- Seat for a bronze bush in which the upright king post of a drill rig's boom column turns.
- Two per rig, 20 a year, on one vertical axis. Datum: top of the deck.
- Upper seat: in the 25 mm deck plate. A thrust ring of 291 mm bore lies on the deck around it, and the column turns on that ring, 8 mm above the datum.
- Lower seat: in a 25 mm shelf whose top is 325 mm below the datum. A keeper disc of 260 mm turns under it, its upper face 405.5 mm below the datum.
- Bush: 220.09 mm outside, 200 mm bore, 80 mm long, pressed in.
- Load: up to 570 kN sideways on each seat; slow swing of ±22 degrees.
- Both bores must line up after welding.

A bush pressed straight into 25 mm plate would load the plate edge with 570,000 / (220 x 25) = 104 MPa and leave most of its length unsupported. A ring as long as the bush, 80 mm, brings that down to 32 MPa.

I turn it from S355, which welds to the deck and shelf. The outside is 290 mm, which just passes inside the thrust ring and leaves a 35 mm wall around the 220 mm seat. The upper ring is set 5 mm proud of the deck, so 3 mm remains below the turning column. The thrust ring leaves only 0.5 mm around it, too little for a fillet on top of the deck, so the deck's hole is bevelled 12 mm deep from above and the weld is ground flush. The lower one ends half a millimetre above the keeper, which then holds the post against lifting.

Both rings are the same piece. They are welded in on one mandrel, but that alone doesn't keep the two bores in line: the welds can still pull them by tenths of a millimetre, and the bush's press fit is only 0.09 mm. So I turn the ring with a 214 mm bore, which leaves 3 mm all round, and both seats are bored to 220 mm in one setting after welding. That cut takes the turned chamfers away, so each seat gets a new one of 1 mm where its bush goes in.

The part in CadQuery (millimetres):

```python
"""King boss, as turned for welding in. Z = 0 is the ring's lower end: 75 mm below the top of the deck for the upper ring, 405 mm below it for the lower one."""

import cadquery as cq

BUSH_SEAT = {30: 36, 40: 48, 60: 70, 80: 92, 200: 220}
KING_D = 200
KING_BOSS = 290
KING_BOSS_H = 80
BORING_STOCK = 3  # all round: both seats are bored to 220 in one setting after welding


def ring(outside, bore, length, edge=1):
    return (
        cq.Workplane("XY")
        .circle(outside / 2)
        .circle(bore / 2)
        .extrude(length)
        .faces("|Z")
        .edges()
        .chamfer(edge)
    )


piece = ring(KING_BOSS, BUSH_SEAT[KING_D] - 2 * BORING_STOCK, KING_BOSS_H)

result = piece
```
